Floor of a driverless stacker's welded chassis. It carries the battery and holds two counterweights. Datum: load axle's middle; x rearward, y sideways, z from the floor. Its underside lies at z = 205.

- Chassis plates weld on below: legs with inner faces at y = ±405, a cross member at x = 260 to 285, two tunnel plates at |y| = 50 to 65 from there back, and a bulkhead behind, its front at x = 1130. The mast's supports weld on top, straight above the legs.
- Side beams have outer faces at y = ±517 and turn in at 45° from x = 1078 to y = ±465 at x = 1130.
- Cover the load tyres: x ±100, |y| 433 to 517, top at z = 200.
- The mast swings between y = ±405 ahead of x = 193.
- Battery, 280 kg: M8 at x = 625 and 825, y = ±345.
- Two 210 kg weights hang below on M16 screws at (542, 272), (542, 352), (895, 140), (895, 333), mirrored.
- A third weight, 560 kg, stands on top at x = 930 to 1130, |y| up to 410, and is screwed to the bulkhead.
- M8 screws at x = 280, 540, 800, 1060, y = ±478.
- Cables pass at (895, 0), in a bundle 40 × 70.
- Indoors; 200 a year.

Everything this plate meets is flat or upright, so it is one flat piece: 10 mm S355, laser-cut, tapped in a jig and painted with the chassis.

The front is a fork shape. Between y = ±405 the edge stops at x = 193 to free the mast, while two arms run on to x = −105 and cover the tyres with 5 mm above the tread. The rear corners follow the side beams' 45° turn, so the edges line up for welding.

Strength is not the issue. Each hanging weight's centre lies at x = 835, so its two rear M16 screws carry most of it: 210 × 9.81 × (835 − 542) / 353 = 1710 N, less than 1 kN each. Between leg and tunnel plate the deck spans 340 mm. One weight and half the battery press on it with 350 × 9.81 = 3430 N; even with all of that at mid-span, on a strip only 200 mm wide, the stress is 3430 × 340 / 4 / (200 × 10² / 6) = 87 MPa, against a yield of 355. The third weight stands straight above the tunnel plates and the legs' inner edges. The thickness gives the twelve M8 threads 10 mm of length without nuts, which matters under the battery, where the weights close off the underside. The M16 holes are plain, 17.5 mm, since those threads are in the weights.

The cable slot is 50 × 80 mm, its long side across the truck, which leaves room for a rubber lining round the bundle.

The model, in CadQuery:

```python
"""Deck. Its underside is drawn on z = 0, which lies 205 above the floor; x and y are the truck's."""

import cadquery as cq

CLEAR = {3: 3.4, 4: 4.5, 5: 5.5, 6: 6.6, 8: 9, 10: 11, 12: 13.5, 16: 17.5, 20: 22}  # ISO 273, medium
EDGE_BREAK = 0.25  # chamfer on the cut edges
HALF_WIDTH, BODY_HALF = 517, 465
DECK_T = 10
NOSE_X, DECK_X = -105, 193
LEG_Y = 405
BEAM_T = 10
BEAM_R = 15
BULKHEAD_X = 1130
LEDGE_SCREW_XS = range(280, 1061, 260)
FOOT_Y = 478
SLAB_SCREWS = [(542, 272), (542, 352), (895, 140), (895, 333)]
BATTERY_X = 725
BATTERY_FEET = [(x, y) for x in (-100, 100) for y in (-345, 345)]
DECK_WAY = (895, 0)
DECK_SLOT = (50, 80)
SIDES = (-1, 1)  # left, right


def symmetric(*half):
    """The corners of an outline from its half on one side of the x axis."""
    return [*half, *((x, -y) for x, y in reversed(half))]


def make_deck(edge=EDGE_BREAK):
    corners = symmetric((DECK_X, LEG_Y), (NOSE_X, LEG_Y), (NOSE_X, HALF_WIDTH),
                        (BULKHEAD_X - HALF_WIDTH + BODY_HALF, HALF_WIDTH), (BULKHEAD_X, BODY_HALF))
    slab_holes = [(x, s * y) for x, y in SLAB_SCREWS for s in SIDES]
    small_holes = [*[(BATTERY_X + x, y) for x, y in BATTERY_FEET],
                   *[(x, s * FOOT_Y) for x in LEDGE_SCREW_XS for s in SIDES]]
    return (
        cq.Workplane("XY")
        .polyline(corners).close()
        .extrude(DECK_T)
        # inner nose corners, bulkhead corners, outer nose corners
        .edges("|Z and <X and (not (>Y or <Y))").fillet(15)
        .edges("|Z and (>Y or <Y) and (not <X)").fillet(BEAM_R + BEAM_T)
        .edges("|Z and <X and (>Y or <Y)").fillet(20)
        .faces(">Z").workplane(origin=(*DECK_WAY, DECK_T))
        .slot2D(*DECK_SLOT[::-1], 90).cutThruAll()
        # the round holes come after the chamfer and stay sharp
        .faces("|Z").edges().chamfer(edge)
        .faces(">Z").workplane(origin=(0, 0, DECK_T))
        .pushPoints(slab_holes).hole(CLEAR[16])
        .faces(">Z").workplane(origin=(0, 0, DECK_T))
        .pushPoints(small_holes).hole(8)
    )


result = make_deck()
```
